A telescope tube hangs between two sealed spherical roller bearings, 30 x 62 x 25 mm, each in a blind 62.02 mm bore. Behind each bearing 13 mm of bore is left, and an M10 set screw comes through the middle of the end wall to take up the end play. This part carries the screw's push to the bearing's outer ring alone; inside 55 mm diameter the ring, seal and rollers must stay untouched. When the mount leans 60° to one side, the tube rests on the lower screw with about 1,240 N. It must slide in by hand, and ten are needed a year.

The push arrives at the centre and must leave at the rim, so the part is a stiff round plate with a shallow recess. Its outside is 61.9 mm, 0.12 mm under the bore, so it slides in but stays centred. The recess is 55 mm across and 2 mm deep, and leaves a narrow land that meets only the outer ring.

It is 10 mm thick, which leaves 3 mm of the bore free behind it. The 8 mm web over the recess sees 3 x 1,240 / (2π x 8²) x (1.3 ln(29 / 3.5) + 1) = 35 MPa, small for C45, and the screw's tip does not dig in as it would in a softer metal.

It is turned off the bar in two clampings, with 0.5 mm lead-ins on the outer edges, and blackened.

The model, in CadQuery:

```python
"""Thrust disc."""

import cadquery as cq

LEAD_IN = 0.5

AXIS_BEARING = (30, 62, 25)
OUTER_SHOULDER = 55
THRUST_T = 10

result = (
    cq.Workplane("XY")
    .circle((AXIS_BEARING[1] - 0.1) / 2)
    .extrude(THRUST_T)
    .edges("%CIRCLE")
    .chamfer(LEAD_IN)
    .faces("<Z")
    .workplane(origin=(0, 0, 0))
    .circle(OUTER_SHOULDER / 2)
    .cutBlind(-2)
)
```
